Behind the neck of a small robot, one lug of the servo that turns the head has nothing under it. A slim upright prop must carry it from the deck. The prop stands on the floor of a blind hole 4 mm below the deck's top, and its upper end bears under a printed cap 45.4 mm above the deck's top. Both holes will be made to suit it, for gluing. The cap reaches forward to the lug, so the load of up to 17 N acts 4.4 mm ahead of the prop's axis. That axis is 7 mm behind the servo's case, and the servo's lead bends down between them, taking up 5 mm from the case. It is in plain view, indoors. Fifty are needed a year.

Bending decides the diameter, not buckling. The offset load gives 17 × 4.4 = 75 N·mm if the prop takes all of it. In 2 mm wire, with a section modulus of 0.785 mm³, that is 95 MPa. In 1.5 mm wire it would be about 226 MPa, at or above the yield of soft 304. Buckling of the 2 mm wire, taken as pinned at both ends, needs about 600 N.

At 2 mm the front of the wire also stays 1 mm clear of the lead. Stainless wire stays bright without plating, and needs only straightening and cutting.

The length is 4 + 45.4 = 49.4 mm. Both ends get a 0.3 mm chamfer, so that they enter their glued holes easily.

The part in FreeCAD (millimetres):

```python
"""Neck strut, upright along z. z = 0 is its lower end, on the floor of the deck's hole, 4 mm below the deck's top."""

import FreeCAD as App
import Part
from FreeCAD import Vector

WOOD = 6.5
SERVO_L = 40
SERVO_AXIS = 10
HIP_Z = SERVO_AXIS
SERVO_TOP = SERVO_L - SERVO_AXIS
WINDOW_PLAY = 0.4
PLATE_Z = HIP_Z + SERVO_TOP + WINDOW_PLAY
EDGE = 0.3  # chamfer on turned ends
PAN_Z = PLATE_Z + WOOD
STRUT_D = 2
STRUT_SEAT, STRUT_ROOF = 4, 1.5  # it stands on the floor of a hole in the deck, and bears under the roof of its head's socket
STRUT_L = STRUT_SEAT + PAN_Z - STRUT_ROOF

strut = Part.makeCylinder(STRUT_D / 2, STRUT_L)
strut = strut.makeChamfer(EDGE, [e for e in strut.Edges if isinstance(e.Curve, Part.Circle)])

result = strut
Part.show(result)
```
